A two-part ring spreads the pressing force on top of a transformer coil. Design the half that slides in past the coil's two leads.

Datum: the coil's axis and top face. 0° is the middle of this half, and it slides in along that line. Angles run clockwise, seen from above.

- Leads 60 mm wide rise through it: one 123 to 133 mm out at 0°, one 172 to 182 mm out at 22.5°, with 2 mm of insulation outside. They start to bend outward 37 mm up.
- Two blocks, 70 mm along the 0° line and 50 mm across, press with 6.5 kN each, centred 160 mm out and 145 mm to either side.
- Spacer columns 30 mm wide need backing at ±22.5° and ±67.5°, 180 to 229 mm out; at +22.5°, 192 to 241 mm.
- Oil channels end below it at every 15°, 134 to 176 mm out, and must stay open.
- The bore clears a radius of 131 mm. Barriers stand 238.5 mm to one side or both.
- Height available: 37 mm.
- Insulating, in oil at 100 °C; 600 a year.

The ring has to press on the outer winding, let oil out and still pass two leads that are already bent over it. I make it 30 mm thick in laminated pressboard, which insulates and is stiff across the gaps between columns. A router cuts grooves and outline.

One notch takes both leads. Its sides run parallel to the sliding direction, 38 mm to one side of the 0° line and 105 mm to the other, so the half goes straight in. It clears the copper by 8 mm, which leaves about 6 mm beside the insulated lead. There it ends 190 mm out, just short of the spacers at 192 mm. The blocks begin 120 mm to the side, clear of the notch. One corner of each overhangs the rim, which leaves about 3,200 mm² and 6,500 / 3,200 = 2 MPa.

The outside radius of 242 mm covers the furthest spacers, and flats meet the barriers. Grooves 20 mm wide and 8 mm deep run from bore to rim at every 15°. They open the oil channels, while the columns press on the lands between them.

CAD program (FreeCAD, mm):

```python
"""Notched end ring. The other half, which slides in under the LV leads.

Drawn upside down: z = 0 is its top face, and the grooved face at z = 30 lies on the coil. So FINISH_ANGLE, which is taken anticlockwise from above, changes sign.
"""

import math

import FreeCAD as App
import Part
from FreeCAD import Vector

BOTH = (-1, 1)
LIMB_PITCH = 480
PACKETS = ((240, 83), (220, 126), (200, 156), (175, 184), (140, 211), (100, 232))  # sheet width, stack depth
BAND_T = 1
CORE_DEPTH = PACKETS[-1][1]
SUPPORT_ROD_D = 14
TUBE_T = 3
STRIP_T = 4
COIL_PLAY = 3
DOVETAIL_H = 5
MAT_STRIPS = 24
CORE_FLAT = CORE_DEPTH / 2 + BAND_T + COIL_PLAY
CORE_TUBE_R = CORE_DEPTH / 2 + BAND_T + SUPPORT_ROD_D
LV_OUT = 172
START_R, FINISH_ANGLE = CORE_FLAT + TUBE_T, -22.5  # the start lead lies under the first turn, on the cylinder's flat; the finish lead on the last turn, in a nose
MAIN_TUBE_R = LV_OUT + STRIP_T
HV_R = MAIN_TUBE_R + TUBE_T + DOVETAIL_H
END_RING_D, END_RING_T, LEAD_ROOM, OIL_GROOVE_W, OIL_GROOVE_H = 484, 30, 8, 20, 8
BARRIER_T = 3
BAR_T = 10
LEAD_W = 60

Z = Vector(0, 0, 1)


def make_lower_end_ring():
    """A groove in its face to the coils opens each channel of the duct mats; its flats hold the phase barriers."""
    r = END_RING_D / 2
    y = (LIMB_PITCH - BARRIER_T) / 2
    x = math.sqrt(r**2 - y**2)
    outline = Part.Wire([
        Part.LineSegment(Vector(-x, -y, 0), Vector(x, -y, 0)).toShape(),
        Part.Arc(Vector(x, -y, 0), Vector(r, 0, 0), Vector(x, y, 0)).toShape(),
        Part.LineSegment(Vector(x, y, 0), Vector(-x, y, 0)).toShape(),
        Part.Arc(Vector(-x, y, 0), Vector(-r, 0, 0), Vector(-x, -y, 0)).toShape(),
    ])
    ring = Part.Face(outline).extrude(Z * END_RING_T)
    ring = ring.cut(Part.makeCylinder(CORE_TUBE_R, END_RING_T))

    groove = Part.makeBox(
        CORE_TUBE_R, OIL_GROOVE_W, OIL_GROOVE_H,
        Vector(HV_R - CORE_TUBE_R / 2, -OIL_GROOVE_W / 2, END_RING_T - OIL_GROOVE_H),
    )
    return ring.cut([groove.rotated(Vector(), Z, i * 360 / MAT_STRIPS) for i in range(MAT_STRIPS)])


def make_upper_end_ring():
    """One of two halves, which go in from the sides."""
    whole = make_lower_end_ring()
    side = Part.makeBox(END_RING_D, END_RING_D, END_RING_T + 2, Vector(0, -END_RING_D / 2, -1))
    return whole.common(side)


half = make_upper_end_ring()
turn = App.Rotation(Z, -FINISH_ANGLE)
finish = [turn.multVec(Vector(LV_OUT + BAR_T, s * LEAD_W / 2, 0)) for s in BOTH]
start = Vector(0, -LEAD_W / 2, 0)
leads = Part.makePolygon([
    start,
    Vector(START_R + BAR_T, -LEAD_W / 2, 0),
    *finish,
    Vector(0, finish[1].y, 0),
    start,
])
notch = Part.Face(leads.makeOffset2D(LEAD_ROOM)).extrude(Z * END_RING_T)

result = half.cut(notch).removeSplitter()
Part.show(result)
```
